In a twin fuse holder, one supply cable sometimes has to feed both fuses. This part makes the connection between two neighbouring terminals; 30,000 are needed a year.

Measured from the first terminal's axis:
- The second axis is 36 mm away. Both are M8 studs with a 0.2 mm root radius.
- The part rests on a flat steel ring round each stud, 13.6 mm across. A fuse blade 19 mm wide lies on top, square to the line between the studs.
- Each nut clamps it with 7,500 N.
- It carries 250 A continuously from one blade to the other, and may lose 1 W at most.
- The studs leave 4 mm for its thickness. It may reach 13 mm from either axis in any direction away from the other stud, and 11 mm to each side of the line between them.
- The air is damp and salty.

Loss and room together call for copper: a flat bar of copper ETP, 21 wide and 3.5 thick. Its 73.5 mm² carries 250 A at 3.4 A/mm². Over the 36 mm between studs it loses 250² × 0.0000172 × 36 / 73.5 = 0.53 W, and under 0.1 W more where the holes narrow it.

The blades lie across the bar, and its length supports both over their full 19 mm width. At 3.5 thick the bar stays inside the 4 mm that the studs leave.

The holes are 8.5, just clear of the radius at the stud's root, which reaches 8.4. The ring under the bar then bears 7,500 / 88.5 = 85 MPa, so the strip must be cold rolled, not annealed.

A flat shape with two holes suits piercing and blanking from strip. The bar is 57 long, which leaves 6.25 mm of metal from each hole to the end and sides, 1.8 thicknesses. Corners have a 5 mm radius, so they reach 5.5 × √2 + 5 = 12.8 mm from the stud's axis, within the 13 mm allowed. A 3 mm radius would be too small: the corners would reach 7.5 × √2 + 3 = 13.6 mm, 0.6 more than the room allows. Tin protects the contact faces in salt air.

The model, in CadQuery:

```python
"""Link bar. The origin is midway between the studs, on the underside; the first terminal's axis is at Y = -18."""

import cadquery as cq

ROW_PITCH = 36
LINK_L, LINK_W, LINK_R, LINK_HOLE = 57, 21, 5, 8.5
LINK_T = 3.5

result = (
    cq.Workplane("XY")
    .rect(LINK_W, LINK_L)
    .extrude(LINK_T)
    .edges("|Z")
    .fillet(LINK_R)
    .faces(">Z")
    .workplane(origin=(0, 0, LINK_T))
    .rarray(1, ROW_PITCH, 1, 2)
    .hole(LINK_HOLE)
)
```
